Fuel is drawn out through the roof of a generator set's tank, so that the tank needs no outlet to the engine below the fuel's level. This part leads it up to the shut-off cock. From there the suction line runs down to the engine, below the tank's floor: a leak in it can siphon the tank down to this part's lower end, until the cock is shut.

- The tank is 460 mm high outside, of 2 mm steel sheet. The part passes a 12 mm hole in the roof and is fixed there, tight against fuel.
- The cock grips a 12 mm outside diameter with a cutting ring. It covers the part from 11 to 25 mm above the roof.
- Water and dirt on the tank's floor must not be drawn in: stay at least 20 mm above it. No more than 30 mm of fuel may be left unused.
- Flow is about 50 l/h, by suction.
- 40 a year.

A straight length of steel tube meets every point, so it is only sawn to length. S235 welds readily to the tank's roof.

The cock sets the outside diameter at 12 mm. I take a bore of 8 mm. The 2 mm wall matches the roof sheet for welding and doesn't collapse under the cutting ring. The bore still has 50 mm², so 50 l/h, or 14 cm³/s, flows at only 0.28 m/s and costs the feed pump almost no suction.

The length is 460 mm. With 25 mm standing above the roof to fill the cock's socket, the lower end hangs 23 mm above the tank's inner floor. That is inside the band of 20 to 30 mm. The end is cut square: at 23 mm from the floor it can't be blocked by standing on it.

The part in FreeCAD (millimetres):

```python
"""Dip tube, upright: z = 0 is its lower end, and the top of the tank's roof lies at z = 435."""

import FreeCAD as App
import Part
from FreeCAD import Vector

TANK_H = 460
DIP_TUBE_D = 12

d = DIP_TUBE_D
bore = 8
length = TANK_H

tube = Part.makeCylinder(d / 2, length)
result = tube.cut(Part.makeCylinder(bore / 2, length))

Part.show(result)
```
